- Job: close the free end of a square arm over open sample tubes, steady the tip of the drive screw inside it, and stop the nut carrier at full travel.
- Arm: 22 square outside, 18 square inside, with an 8 wide slot along its top that runs out at the end. Its floor has a 3.4 hole, 4 behind the end.
- Screw, on the arm's axis: a 3.94 journal whose shoulder is 12.2 behind the arm's end and whose tip is 8 behind it. Both may lie 0.9 further forward or back. It must turn freely and take no thrust here.
- The nut carrier must stop 11 behind the arm's end, with up to 60 N.
- A close-fitting block, 22.1 square inside, slides off over this end for service.
- Acid vapour, no lubricant. Yearly need: 1,000.

The screw tip runs dry in acid vapour, so the cap itself should be the bearing, milled from plastic bar. Acetal would be the usual choice, but strong acids such as nitric and hydrochloric attack it. The bar is therefore PVDF, which withstands them and also runs dry under so light a load. It costs several times as much, but the cap weighs only 8 g.

A 17.7 mm square plug enters the arm by 11 mm, and its rear face is the carrier's stop. On top it has a 7.7 mm tongue that closes the slot. The bore is 4 mm across and 4 deep. The tip enters by 3, so about 1 mm remains before it and 1.2 behind the shoulder, both more than the 0.9 of scatter. The screw therefore never pushes on the cap.

An M3 thread in the plug's underside meets the hole in the arm's floor. It stays short of the bearing bore.

The outer plate is 3 mm thick and 21.4 square, 0.3 smaller than the arm on each side, so that the block passes over it. A 1 mm chamfer leads the block on again.

It is so small because the M3 screw draws the plug down by 0.15, onto the arm's floor. The lower edge of a plate 21.8 square would then stand 0.05 proud of the arm, and of the block's 0.1 of play only 0.05 would be left for the tolerances of tube and cap. At 21.4 that edge stays 0.15 inside the arm. The upper edge lies 0.45 under the arm's top, so the block is lifted by that much as it goes on again.

The bore goes down with the plug. At the plug's middle it would end 0.15 below the arm's axis, and as the journal has only 0.03 of play on each side, it would hold the screw's tip at least 0.12 low. The bore therefore sits 0.15 above the plug's middle, which puts it back on the axis.

The model, in FreeCAD:

```python
"""Arm cap, milled from PVDF. It lies on its face; the plug's tongue closes the arm's slot, and its bore carries the screw's tip."""

import math

import FreeCAD as App
import Part
from FreeCAD import Vector

UP = Vector(0, 0, 1)
FRONT = Vector(0, -1, 0)
PITCH = {3: 0.5, 4: 0.7, 5: 0.8, 6: 1, 10: 1, 12: 1, 14: 1}  # ISO coarse; M10 to M14 fine
LEAD_IN = 0.4
ARM_TIP = -349
ARM_CAP_T = 3
ARM_PLUG = 11
ARM_CAP_SIDE = 21.4  # stays inside the arm when the screw draws the plug down
ARM_FRONT = ARM_TIP + ARM_CAP_T
CAP_CHAMFER = 1
Y_TIP_D = 4
PLUG_SIDE = 17.7
FIN_W = 7.7
CAP_SCREW_Y = ARM_FRONT + 4


def seat(point, way=UP):
    """A place whose z points that way."""
    return App.Placement(Vector(*point), App.Rotation(UP, way))


def line(a, b):
    return Part.LineSegment(Vector(*a), Vector(*b)).toShape()


def arc(a, b, c):
    return Part.Arc(Vector(*a), Vector(*b), Vector(*c)).toShape()


def bore(part, places, way, d, depth, lead=0, point=False):
    """Blind holes from faces that look that way, with a lead-in chamfer and a drill's point."""
    mouth = [(d / 2 + lead, 0), (d / 2, -lead)] if lead else [(d / 2, 0)]
    profile = [(0, 0), *mouth, (d / 2, -depth), (0, -depth - 0.3 * d * point), (0, 0)]
    face = Part.Face(Part.makePolygon([Vector(r, 0, z) for r, z in profile]))
    cutter = face.revolve(Vector(0, 0, 0), UP, 360)
    for p in places:
        part = part.cut(cutter.transformed(seat(p, way).toMatrix()))
    return part


def tap(part, rows):
    """Tapped holes (place, the way its face looks, size, thread length), each drilled two pitches deeper."""
    for place, way, size, length in rows:
        part = bore(part, [place], way, size, length)
        part = bore(part, [place], way, size - PITCH[size], length + 2 * PITCH[size], point=True)
    return part


Y_TIP_SEAT = 4
PLUG_DROP = 0.15  # the M3 screw draws the plug down so far, onto the arm's floor; the bore is set up by as much
ARM_CAP_TAPS = [((0, -PLUG_SIDE / 2, CAP_SCREW_Y - ARM_FRONT), FRONT, 3, 6.8)]

cap = Part.makeBox(ARM_CAP_SIDE, ARM_CAP_SIDE, ARM_CAP_T, Vector(-ARM_CAP_SIDE / 2, -ARM_CAP_SIDE / 2, -ARM_CAP_T))
cap = cap.makeFillet(2, [e for e in cap.Edges if e.BoundBox.ZLength > 1])
cap = cap.makeChamfer(CAP_CHAMFER, [e for e in cap.Edges if e.CenterOfMass.z < -ARM_CAP_T + 0.01])

h = PLUG_SIDE / 2
k = h - 1  # centres of the corner rounds
m = k + math.sqrt(0.5)
w = FIN_W / 2
tip = ARM_CAP_SIDE / 2
outline = Part.Wire([
    line((-k, -h), (k, -h)),
    arc((k, -h), (m, -m), (h, -k)),
    line((h, -k), (h, k)),
    arc((h, k), (m, m), (k, h)),
    line((k, h), (w + 3.2, h)),
    arc((w + 3.2, h), (w + 1.6, h - 1.6), (w, h)),  # reliefs for the cutter
    line((w, h), (w, tip)),
    line((w, tip), (-w, tip)),
    line((-w, tip), (-w, h)),
    arc((-w, h), (-w - 1.6, h - 1.6), (-w - 3.2, h)),
    line((-w - 3.2, h), (-k, h)),
    arc((-k, h), (-m, m), (-h, k)),
    line((-h, k), (-h, -k)),
    arc((-h, -k), (-m, -m), (-k, -h)),
])
plug = Part.Face(outline).extrude(Vector(0, 0, ARM_PLUG))

cap = cap.fuse(plug).removeSplitter()
cap = bore(cap, [(0, PLUG_DROP, ARM_PLUG)], UP, Y_TIP_D, Y_TIP_SEAT, LEAD_IN, point=True)
cap = tap(cap, ARM_CAP_TAPS)

result = cap
Part.show(result)
```
